Datum: robot centre at pool-floor level; x along travel, y across, z up.
- Job: floor and end walls of a pool robot. It carries the sealed motor box and lets water up into two baskets.
- Side plates close it at y = ±155 below z = 87 and at ±167.5 above. Each brings 4 mm dowels, 7 long, at x = ±45, z = 22, and 3.5 mm screws at x = ±80, z = 22 and x = ±120, z = 165.
- Motor box: four feet at (±26, ±112), 9.1 mm across at their ends at z = 19.5, with 4.2 mm screws from below. The side plates locate the box.
- Baskets: inlets 15 by 220 at x = ±77.5; feet at z = 30 with skirts reaching down to z = 22; rims rest at z = 180. Their bodies span x 56 to 92 and y ±142 at the foot, and reach x = 118 at the rim. Each holds 1 kg of debris.
- Brushes, 90 mm across, turn about x = ±150.25, z = 45.
- Open lids stop against its rim from below, at z = 177.8.
- It must drain when lifted out.
- Chlorinated water; 20,000 a year.

The tub is a channel, open at the top and at both sides, since the side plates close it. ABS, injection moulded, suits this shape: the mould opens vertically and a slide at each side forms the dowel and screw holes.

The walls are 3.5 mm. The end walls lean outward, which gives draft and room for baskets that widen upward, and they clear the brushes by about 5 mm. The floor's underside is at z = 16.

Each intake has a raised throat, bevelled over its last 3 mm to find the basket's skirt. Ramped ribs between z = 38 and 62 centre the basket before that. The rim is a thin flange out to x = 128, with its underside at the lids' stop.

The box's feet stand in 10.6 mm sockets, with 0.7 mm of room all round. The side plates already locate the box, so tight sockets would fight them. Two drain windows have T-shaped pegs for rubber flaps, with small openings under the barbs so that they leave the mould.

CAD program (CadQuery, mm):

```python
"""Tub. Floor and end walls"""

import math
import cadquery as cq

WALL = 2.5
BAY_IN = 155
PLATE_IN, PLATE_OUT = 167.5, 170
PANEL_SLOPE = 68
SHOULDER, SHOULDER_R, CROWN = (138, 197.5), 40, (0, 217, 750)
TUB_SCREWS = [(s * x, h) for s in (-1, 1) for x, h in ((80, 22), (120, 165))]
DOWELS = [(x, 22) for x in (-45, 45)]
DOWEL_D = 4
TUB_WALL, TUB_FLOOR, TUB_RIM, TUB_STEP, RIM_X = 3.5, 16, 180, 87, 128
TUB_SIDE, TUB_R = [(94, TUB_FLOOR), (123.6, 176)], 9
INTAKE, DRAIN, DRAIN_Y = (70, 85, -110, 110), (-12, 12, -35, 35), 62
THROAT_LEAD, GUIDE_H, GUIDE_REACH, GUIDE_X, GUIDE_Y = 3, (38, 62), 10, 68, 90
FLAP_T = 1.5
PEG_H = 3
DRAIN_PEGS = [(-18, y) for y in (-30, 0, 30)]
HINGE_DEEP = 7
LID_TAIL = 12
LID_SWING = 110
BASKET_H = (30, TUB_RIM)
BASKET_FOOT = (56.3, 92.4, 142)
BASKET_MOUTH = (53.5, 118, 146)
BOX_FEET = [(x, y) for x in (-26, 26) for y in (-112, 112)]
FOOT_SOCKET = 10.6
FOOT_HOLE = 5.2
PILOT = {2.9: 2.3, 3: 2.4, 3.5: 2.8, 4.2: 3.35}


def both_sides(half):
    """The corners of a symmetric outline, from those of its right half, bottom to top."""
    return [*half, *((-x, y) for x, y in reversed(half) if x)]


def polar(radius, degrees, about=(0, 0)):
    return (about[0] + radius * math.cos(math.radians(degrees)), about[1] + radius * math.sin(math.radians(degrees)))


def lean_of(length, draft=0.5):
    return length * math.tan(math.radians(draft))


def peg(place, way, high, d, draft=1.0):
    """A round boss or hole, d across at its place, that narrows by the draft on its way."""
    return cq.Workplane(obj=cq.Solid.makeCone(d / 2, d / 2 - lean_of(high, draft), high, cq.Vector(*place), cq.Vector(*way)))


def twice(part):
    """A part and its copy, half a turn round the tub's middle."""
    return part.union(part.rotate((0, 0, 0), (0, 0, 1), 180))


def lying_boss(x, h, root, end):
    """A screw boss that lies along y on a rib from the height root; its inner end is drafted."""
    top = h + math.copysign(4, h - root)
    boss = cq.Workplane("XZ", origin=(x, -end, h)).circle(3.8).extrude(-15)
    rib = (
        cq.Workplane("XZ", origin=(0, -end, 0))
        .polyline([(x - 3.95, root), (x + 3.95, root), (x + 3.8, h), (x - 3.8, h)])
        .close()
        .extrude(-15)
    )
    room = (
        cq.Workplane("YZ", origin=(x - 5, 0, 0))
        .polyline([(-end, root), (14.5 - end, root), (14 - end, top), (-end, top)])
        .close()
        .extrude(10)
    )
    return boss.union(rib).intersect(room)


ROOF_SLOPE = math.degrees(math.atan2(CROWN[1] - SHOULDER[1], SHOULDER[0]))
LID_EDGE = polar(SHOULDER_R * math.tan(math.radians(PANEL_SLOPE - ROOF_SLOPE) / 2), -PANEL_SLOPE, SHOULDER)
LID_END = polar(2, -PANEL_SLOPE, LID_EDGE)
HINGE = polar(-HINGE_DEEP, 90 - PANEL_SLOPE, polar(-LID_TAIL, -PANEL_SLOPE, LID_END))
LID_STOP = polar(HINGE_DEEP - WALL, 90 - PANEL_SLOPE - LID_SWING, polar(LID_TAIL, -PANEL_SLOPE - LID_SWING, HINGE))[1]
TUB_LEAN = (TUB_SIDE[1][0] - TUB_SIDE[0][0]) / (TUB_SIDE[1][1] - TUB_SIDE[0][1])


def tub_section(by):
    """The room within the tub's outer faces moved inward, from end to end and past the rim."""
    shift = by * math.hypot(1, TUB_LEAN)
    half = [(TUB_SIDE[0][0] + TUB_LEAN * (h - TUB_FLOOR) - shift, h) for h in (TUB_FLOOR + by, TUB_RIM + 10)]
    return (
        cq.Workplane("XZ")
        .polyline(both_sides(half))
        .close()
        .extrude(PLATE_OUT, both=True)
        .edges("|Y and <Z")
        .fillet(TUB_R - by)
    )


def intake(by, z):
    x0, x1, y0, y1 = INTAKE
    sketch = cq.Sketch().rect(x1 - x0 + 2 * by, y1 - y0 + 2 * by).vertices().fillet(4 + by)
    return cq.Workplane("XY", origin=((x0 + x1) / 2, (y0 + y1) / 2, z)).placeSketch(sketch)


def guide_rib():
    """Its ramp faces -x."""
    inside, (knee, top) = TUB_FLOOR + TUB_WALL, GUIDE_H
    ramp = (
        cq.Workplane("XZ")
        .polyline([(0, knee), (GUIDE_REACH, top), (-1, top), (-1, knee)])
        .close()
        .extrude(2, both=True)
    )
    return (
        cq.Workplane("XY", origin=(GUIDE_REACH / 2 + 0.7, 0, inside))
        .rect(GUIDE_REACH + 1.8, 2.6)
        .extrude(top - inside, taper=0.55)
        .cut(ramp)
    )


def basket_size(h, by=0):
    """Pump side, outer side and half length of a basket at a height."""
    t = (h - BASKET_H[0]) / (BASKET_H[1] - BASKET_H[0])
    x0, x1, y = (a + (b - a) * t for a, b in zip(BASKET_FOOT, BASKET_MOUTH))
    return x0 + by, x1 - by, y - by


inside, neck = TUB_FLOOR + TUB_WALL, TUB_SIDE[0][0] + TUB_LEAN * (LID_STOP - TUB_FLOOR)
rim = [(neck, LID_STOP), (RIM_X - 2.6, LID_STOP), (RIM_X, LID_STOP + 0.3), (RIM_X, TUB_RIM)]
tub = (
    cq.Workplane("XZ")
    .polyline(both_sides([TUB_SIDE[0], *rim]))
    .close()
    .extrude(PLATE_IN, both=True)
    .edges("|Y and <Z")
    .fillet(TUB_R)
    .cut(tub_section(TUB_WALL))
)
step = [(BAY_IN, 0), (PLATE_OUT, 0), (PLATE_OUT, TUB_STEP + 3.7), (PLATE_IN - 1, TUB_STEP + 0.2), (BAY_IN, TUB_STEP)]  # bevelled for the side plate's radius
tub = tub.cut(twice(cq.Workplane("YZ").polyline(step).close().extrude(RIM_X, both=True)))

# The upper bosses lie in the wall, and run out upward outside it and downward inside
mid_wall = tub_section(TUB_WALL / 2)
for x, h in TUB_SCREWS:
    if h > TUB_STEP:
        tub = tub.union(twice(lying_boss(x, h, h + 12.5, PLATE_IN).cut(mid_wall)))
        tub = tub.union(twice(lying_boss(x, h, h - 12.5, PLATE_IN).intersect(mid_wall)))
    else:
        tub = tub.union(twice(lying_boss(x, h, inside - 1, BAY_IN)))
for x, h in DOWELS:
    tub = tub.union(twice(lying_boss(x, h, inside - 1, BAY_IN)))

# Cored holes for thread-forming screws; they have the pilot's size half way down
for x, h in TUB_SCREWS:
    end = BAY_IN if h < TUB_STEP else PLATE_IN
    tub = tub.cut(twice(peg((x, -end, h), (0, 1, 0), 11.5, PILOT[3.5] + lean_of(11.5, 0.6), 0.6)))
for x, h in DOWELS:
    tub = tub.cut(twice(peg((x, -BAY_IN, h), (0, 1, 0), 12, DOWEL_D + 0.2, 0.55)))

# Ribs lead a basket's foot to the intake throat, whose bevel then finds its skirt
x0, _, y = basket_size(GUIDE_H[0], -0.5)
rib = guide_rib()
for s in (-1, 1):
    tub = tub.union(twice(rib.rotate((0, 0, 0), (0, 0, 1), 180).translate((x0, s * GUIDE_Y, 0))))
    tub = tub.union(twice(rib.rotate((0, 0, 0), (0, 0, 1), s * 90).translate((GUIDE_X, s * y, 0))))
bevel = BASKET_H[0] - THROAT_LEAD
tub = tub.union(twice(intake(3.1, inside).extrude(bevel - inside, taper=1)))
tub = tub.union(twice(intake(3.1 - lean_of(bevel - inside, 1), bevel).extrude(THROAT_LEAD, taper=33)))
tub = tub.cut(twice(intake(0.4, TUB_FLOOR).extrude(BASKET_H[0] - TUB_FLOOR, taper=1)))

# Drain window, with pegs for its flap
for y0, y1 in ((DRAIN[2], -1.5), (1.5, DRAIN[3])):
    window = (
        cq.Workplane("XY", origin=(0, DRAIN_Y + (y0 + y1) / 2, TUB_FLOOR))
        .rect(DRAIN[1] - DRAIN[0], y1 - y0)
        .extrude(TUB_WALL)
        .edges("|Z")
        .fillet(3)
    )
    tub = tub.cut(twice(window))

# T-shaped pegs, over which the flap is stretched; a window under each barb frees the mould
hook = [(1.2, 0), (1.2, FLAP_T), (2.3, FLAP_T), (2.3, FLAP_T + 0.5), (1.2, PEG_H)]
for x, y in DRAIN_PEGS:
    flap_hook = (
        cq.Workplane("YZ", origin=(x - 1, DRAIN_Y + y, TUB_FLOOR))
        .polyline([(u, -v) for u, v in both_sides(hook)])
        .close()
        .extrude(2)
    )
    hook_windows = (
        cq.Workplane("XY", origin=(x, DRAIN_Y + y, TUB_FLOOR))
        .pushPoints([(0, -1.85), (0, 1.85)])
        .rect(2.2, 1.3)
        .extrude(TUB_WALL)
    )
    tub = tub.union(twice(flap_hook)).cut(twice(hook_windows))

tub = tub.union(peg((0, 0, TUB_FLOOR), (0, 0, -1), PEG_H, 4.6))  # stub of the sprue

# The motor box is located by the side plates; its feet and their screws have room for both mouldings' shrinkage
tub = tub.union(cq.Workplane("XY", origin=(0, 0, inside)).pushPoints(BOX_FEET).circle(FOOT_SOCKET / 2 + 2).extrude(2.5))
for x, y in BOX_FEET:
    tub = tub.cut(peg((x, y, inside + 2.5), (0, 0, -1), 2.5, FOOT_SOCKET, 1))
tub = tub.cut(cq.Workplane("XY", origin=(0, 0, TUB_FLOOR)).pushPoints(BOX_FEET).circle(FOOT_HOLE / 2).extrude(TUB_WALL))

result = tub
```
